- The middle of a tracked chassis's drive axle: holds the gears in oil and joins two axle tubes.
- Datum: axle centre.
- Front carrier and rear cover, both 284 mm across, seat 48 mm from the axis, with ten M10 on a 262 mm circle. Two 8 mm dowels on that circle, level with the axle, place the carrier.
- The differential enters from the front and needs 118 mm radius. Its crown wheel, 98 mm in radius, reaches out at the back.
- Tube ends: 64.05 mm diameter, 226 to 290 mm out, each keyed by a 10 mm dowel from behind at 266 mm.
- A brake bracket each side, 48 mm behind the axis: two M10 at 266 mm out, 27 mm above and below.
- Bending 2.4 kN m; torque 840 N m per tube.
- Oil to 12 mm below the axis, with filling, draining and venting.
- 150 a year.

A hollow ring with two arms suits sand casting, and 150 a year pays for a pattern and one core. Grey iron casts tight and damps gear noise.

Both faces are open, with mouths of 240 mm: the differential passes at 118 mm radius, and the crown wheel stands out behind. The skin is 7 mm thick, with 1.5 degrees of draft. The ring, 152 mm in radius, runs into the arms on 300 mm curves, so the bending finds no corner. Just inside the tube seats each arm is a hollow box of about 110 x 82 mm, where 2.4 kN m gives about 40 MPa.

The tubes are pressed in 0.05 mm tight. In front of each bore the wall is 9 mm, which limits how tight that fit may be.

The seats for carrier, cover and brackets stand 7 mm proud, so the skin between them stays as cast. Raised bosses carry a drain at the bottom, a breather near the top and a level plug at the back.

CAD program (CadQuery, mm):

```python
"""Axle housing. The origin is the axle's centre; x runs across, to the right as seen from the front, y up, and z forward to the carrier."""

import math
import cadquery as cq

BANJO_R, BANJO_BLEND, BANJO_HALF, BANJO_WALL, BANJO_EDGE, DRAFT = 152, 300, 41, 7, 6, 1.5
NECK_X, NECK_H, NECK_SEAT, NECK_BORE = 290, 48, 225, 64
FACE_Y = 48
FACE_R = 142
MOUTH_R = 120
FACE_BOLTS = 10
FACE_BOLT_R = 131
FACE_DOWEL = (8, 16)
PAD_X, PAD, PAD_BOLT_Z = 266, (44, 76), 27
PLUG_D = 16
PLUG_BOSS = (28, 6)
BREATHER_D = 10
DRAIN_ANGLE, BREATHER_ANGLE = -90, 65
LEVEL_AT = (154, -5)  # filled to this plug, the oil floods the differential through its windows and runs along the tubes to the hubs
TUBE_KEY = (10, 20)
METRIC = {8: (13, 5.3, 6.8, 9.2, 9, 1.25), 10: (16, 6.4, 8.4, 11.4, 11, 1.5), 12: (18, 7.5, 10.8, 14.4, 13.5, 1.75), 14: (21, 8.8, 12.8, 16, 15.5, 2), 20: (30, 12.5, 18, 24, 22, 2.5)}
PAD_THREAD = 17.5
SIDES = (-1, 1)


def polar(r, degrees):
    return r * math.cos(math.radians(degrees)), r * math.sin(math.radians(degrees))


def circle_of(r, count, start=0):
    return [polar(r, start + 360 * k / count) for k in range(count)]


FACE_HOLES = circle_of(FACE_BOLT_R, FACE_BOLTS, 180 / FACE_BOLTS)
FACE_PINS = circle_of(FACE_BOLT_R, 2)
PORTS = [(DRAIN_ANGLE, PLUG_D), (BREATHER_ANGLE, BREATHER_D)]


def turned(corners):
    """A round piece about z, from the (radius, z) corners of half its section."""
    return cq.Workplane("XZ").polyline(corners).close().revolve(360, (0, 0, 0), (0, 1, 0))


def drill_point(d, depth):
    """A blind hole from z = 0 downward, with the drill's point."""
    return turned([(0, 0), (0, -depth - 0.3 * d), (d / 2, -depth), (d / 2, 0)])


def tapped(d, depth):
    """A blind tapped hole from z = 0 downward; the core hole goes three pitches further."""
    pitch = METRIC[d][5]
    return cq.Workplane("XY").circle(d / 2).extrude(-depth).union(drill_point(d - pitch, depth + 3 * pitch))


def banjo(inset):
    """The housing's outline, so much inside its skin: a ring that blends into two arms."""
    r, h, blend = BANJO_R - inset, NECK_H - inset, BANJO_BLEND + inset
    end = NECK_X + 25
    # the blend's centre is at (foot, h + blend)
    foot = math.sqrt((r + blend) ** 2 - (h + blend) ** 2)
    angle = math.degrees(math.atan2(h + blend, foot))
    x, y = polar(r, angle)
    dx, dy = polar(blend, 225 + angle / 2)
    mx, my = foot + dx, h + blend + dy
    return (
        cq.Workplane("XY")
        .moveTo(end, -h)
        .lineTo(end, h)
        .lineTo(foot, h)
        .threePointArc((mx, my), (x, y))
        .threePointArc((0, r), (-x, y))
        .threePointArc((-mx, my), (-foot, h))
        .lineTo(-end, h)
        .lineTo(-end, -h)
        .lineTo(-foot, -h)
        .threePointArc((-mx, -my), (-x, -y))
        .threePointArc((0, -r), (x, -y))
        .threePointArc((mx, -my), (foot, -h))
        .close()
    )


def port(degrees):
    """The plane on top of a plug's boss, looking outward."""
    return cq.Plane((*polar(BANJO_R + PLUG_BOSS[1], degrees), 0), (0, 0, 1), (*polar(1, degrees), 0))


def housing_skin():
    skin = (
        banjo(0)
        .extrude(BANJO_HALF, taper=DRAFT)
        .faces(">Z").edges().fillet(BANJO_EDGE)
        .mirror("XY", union=True)
        .intersect(cq.Workplane("XY").box(2 * NECK_X, 4 * BANJO_R, 2 * FACE_Y))
    )
    skin = skin.union(turned([
        (FACE_R + 1, BANJO_HALF - 1), (FACE_R, FACE_Y), (0, FACE_Y),
        (0, -FACE_Y), (FACE_R, -FACE_Y), (FACE_R + 1, 1 - BANJO_HALF),
    ]))

    pad = cq.Sketch().rect(*PAD).vertices().fillet(6)
    height = FACE_Y - BANJO_HALF + 1
    pads = (
        cq.Workplane("XY", origin=(0, 0, BANJO_HALF - 1))
        .placeSketch(*[pad.moved(cq.Location((side * PAD_X, 0, 0))) for side in SIDES])
        .extrude(height, taper=DRAFT)
        .moveTo(*LEVEL_AT)
        .circle(PLUG_BOSS[0] / 2 + 1)
        .extrude(height, taper=DRAFT)
        .mirror("XY")
    )
    skin = skin.union(pads)

    for degrees, _ in PORTS:
        top = port(degrees)
        foot = top.toWorldCoords((0, 0, -2 * PLUG_BOSS[1]))
        boss = cq.Solid.makeCone(PLUG_BOSS[0] / 2 + 2, PLUG_BOSS[0] / 2, 2 * PLUG_BOSS[1], foot, top.zDir)
        skin = skin.union(cq.Workplane(obj=boss))
    return skin


def housing_room():
    # the arms end at the tubes' seats, with draft from the parting
    end = NECK_SEAT - FACE_Y * math.tan(math.radians(DRAFT))
    span = (
        cq.Workplane("XZ", origin=(0, 2 * BANJO_R, 0))
        .polyline([
            (end, -FACE_Y), (NECK_SEAT, 0), (end, FACE_Y),
            (-end, FACE_Y), (-NECK_SEAT, 0), (-end, -FACE_Y),
        ])
        .close()
        .extrude(4 * BANJO_R)
    )
    return (
        banjo(BANJO_WALL)
        .extrude(BANJO_HALF - BANJO_WALL, taper=DRAFT)
        .faces(">Z").edges().fillet(3)
        .mirror("XY", union=True)
        .intersect(span)
    )


FACE_PIN_DEPTH = FACE_DOWEL[1] / 2

housing = housing_skin().cut(housing_room())
housing = housing.cut(cq.Workplane("XY", origin=(0, 0, -FACE_Y)).circle(MOUTH_R).extrude(2 * FACE_Y))
housing = housing.cut(cq.Workplane("YZ", origin=(-NECK_X, 0, 0)).circle(NECK_BORE / 2).extrude(2 * NECK_X))
# M10 through both faces; each bolt has a bonded seal
housing = housing.cut(
    cq.Workplane("XY", origin=(0, 0, -FACE_Y)).pushPoints(FACE_HOLES).circle(5).extrude(2 * FACE_Y)
)
for x, y in FACE_PINS:
    housing = housing.cut(drill_point(FACE_DOWEL[0], FACE_PIN_DEPTH + 0.5).translate((x, y, FACE_Y)))

pad_hole = tapped(10, PAD_THREAD).mirror("XY")
for x in (-PAD_X, PAD_X):
    for v in SIDES:
        housing = housing.cut(pad_hole.translate((x, v * PAD_BOLT_Z, -FACE_Y)))
    housing = housing.cut(cq.Workplane("XY").moveTo(x, 0).circle(TUBE_KEY[0] / 2).extrude(-FACE_Y))
housing = housing.cut(cq.Workplane("XY").moveTo(*LEVEL_AT).circle(PLUG_D / 2).extrude(-FACE_Y))
for degrees, d in PORTS:
    housing = housing.cut(cq.Workplane(port(degrees)).circle(d / 2).extrude(-2 * BANJO_WALL - PLUG_BOSS[1]))

result = housing
```
